- Job: keep rain and wash water out between a drone's moulded canopy and the flat metal plate that it is screwed to.
- Datum: body centre; sizes run from centre to flat of twelve-sided outlines.
- Plate edge: 132 mm, corners rounded to 6 mm.
- The canopy presses with a rib 1.4 mm wide, its middle at 130 mm, which stops 2 mm above the plate.
- Inside the seal, bolt heads reach out to 127.5 mm, 20 mm to either side of the middle of every second flat.
- The canopy is taken off for service and put back on the same seal.
- Outdoors, hosed down daily, pesticide mist.
- 2,000 a year.

The canopy is a moulding and presses with a narrow rib, so the seal must yield to light pressure. Soft foam does that, and a ring die-cut from sheet needs only a simple knife tool. The foam must be closed-cell, such as EPDM: open-cell foam, pressed by only a third, soaks up wash water and lets it through.

The sheet is 3 mm thick. The rib stops at 2 mm, so it presses the foam by 1 mm, a third of its height, and takes up unevenness in the moulding.

The ring's outside follows the plate's edge at 132 mm with the same 6 mm corners, which makes it easy to place by eye. It is 4 mm wide. Its inner edge at 128 mm passes the bolt heads by 0.5 mm, so it could hardly be wider. The rib runs along its middle with 1.3 mm of foam on either side to allow for misplacement. The ring is one piece, without a joint that could leak. The sheet has an adhesive back, which glues the ring to the plate, so that it stays in its place when the canopy comes off.

The part in CadQuery (millimetres):

```python
"""Canopy gasket."""

import math
import cadquery as cq


def sin(a):
    return math.sin(math.radians(a))


def cos(a):
    return math.cos(math.radians(a))


def polar(r, a):
    return r * cos(a), r * sin(a)


GASKET_A = 132
GASKET_W = 4
GASKET_T = 3


def twelve_sided(apothem, r):
    corners = [polar(apothem / cos(15), 15 + 30 * k) for k in range(12)]
    return cq.Workplane("XY").polyline(corners).close().extrude(GASKET_T).edges("|Z").fillet(r)


apothem = GASKET_A

result = twelve_sided(apothem, 6).cut(twelve_sided(apothem - GASKET_W, 3))
```
